Cover for the electrical side of a robot's wrist joint. Heights are from the joint's middle plane.

The housing offers a 46 mm bore, from a floor at 19.5 to its rim at 23. Inside stand a 41 mm collar, up to 25.5, and on it a small plug whose top is at 32.5 and whose corners reach 17 mm from the axis. Five thin leads, up to 2.4 mm thick, rise past a flat on the collar, 16.5 mm from the axis. Four of them cross over to that plug, and the fifth to the encoder inside the collar.

The cover must keep out rain and mud, take knocks against door frames and stay as low as it can. A technician has to get it off with a screwdriver and put the same one back. There is no room in the rim for screws. One per robot, 60 a year.

Without room for screws, the cap holds by a press fit. It is 46.06 mm across, 0.06 mm over its bore. Even in a rigid housing that strains it by only 0.06 / 46 = 0.13%, or about 90 MPa, so 6061-T6 stays elastic and can go back in. Sealing compound closes the joint.

It is a plain cup, turned from both ends and anodised, 15.5 mm tall. The roof is 2 mm thick, with its inside at 33, which clears the plug by 0.5 mm.

The lower wall is thinned to 1.5 mm, for a 43 mm inside where the leads rise past the collar. Higher up it is 2 mm thick. There a groove 1.5 mm wide and 0.8 mm deep runs round the outside, well above the housing's rim, for the screwdriver. A 1.5 mm chamfer softens the top edge.

The model, in build123d:

```python
"""Wrist cap."""

from build123d import *

class Sizes:
    """A set of named sizes."""

    def __init__(self, **sizes):
        self.__dict__.update(sizes)

    def but(self, **sizes):
        return Sizes(**{**vars(self), **sizes})


SMALL_MOTOR = Sizes(name="Small", d=28, head=38, can=92, boss=14, pcd=22, m=3, shaft=6, out=19, key=2, key_l=8)
SMALL = Sizes(name="Small", worm="Small worm", module=1.25, teeth=32, centres=26, lean=0, worm_d=11.8, lead_angle=6, wheel_d=43, face_w=10, wheel_w=12, wheel_hub=30, thread=8.5,
              paired=True, far="708", far_x=-16, far_count=1, near="7901", near_x=17, collar_d=15, collar_x=14, tunnel=23,
              adapter_x=23.5, adapter_d=32, adapter_l=10, adapter_screw_x=28.5, motor=SMALL_MOTOR,
              shaft=20, bore=8, key=4, key_l=10, link_key_z=-28.5, link_key_l=16, bearing="HK2012", below=1, above=2.5, room=44, half=23,
              seal=(28, 35, 4), link_z=-25, chamber=30, encoder=3.5, encoder_gap=1, ring_step=12, ring_collar=41, ring_flat=16.5, cap_d=46, cap_floor=19.5, cap_top=35, cap_m=3,
              drum_r=26, socket_x=50, spigot_l=20, way_r=18, way_d=5, way_angles=(19, 39), way_end=0, way_turn=55, slip_ring=20, plug=(10, 12, 5))
CAP_WALL = 2
CAP_RIM = 1.5
CAP_TIGHT = 0.06


def half_section(*corners, axis=None):
    """The half section of a round shape from corners (diameter, z) or (diameter, z, chamfer)."""
    spots = [Vector(c[0] / 2, c[1]) for c in corners]
    points = []
    for k, (spot, corner) in enumerate(zip(spots, corners)):
        beside = (spots[k - 1], spots[(k + 1) % len(spots)])
        points += [spot + (other - spot).normalized() * corner[2] for other in beside] if len(corner) > 2 else [spot]
    return (axis or Location()) * Plane.XZ.location * Face(Wire.make_polygon(points))


def turn(*corners, axis=None, mode=Mode.ADD):
    """Revolves a half section about z, or about the z of axis."""
    revolve(half_section(*corners, axis=axis), Axis.Z.located(axis or Location()), mode=mode)


drive = SMALL

d, rim, inside, roof, groove = drive.cap_d + CAP_TIGHT, drive.cap_d - 2 * CAP_RIM, drive.cap_d - 2 * CAP_WALL, drive.cap_top - CAP_WALL, drive.cap_top - 3
with BuildPart() as cap:
    turn((rim, drive.cap_floor), (d, drive.cap_floor, 0.5), (d, groove - 1.5), (d - 1.6, groove - 1.5), (d - 1.6, groove), (d, groove), (d, drive.cap_top, 1.5), (0, drive.cap_top), (0, roof),
         (inside, roof), (inside, groove - 2.5), (rim, groove - 2.5))

result = cap.part
```
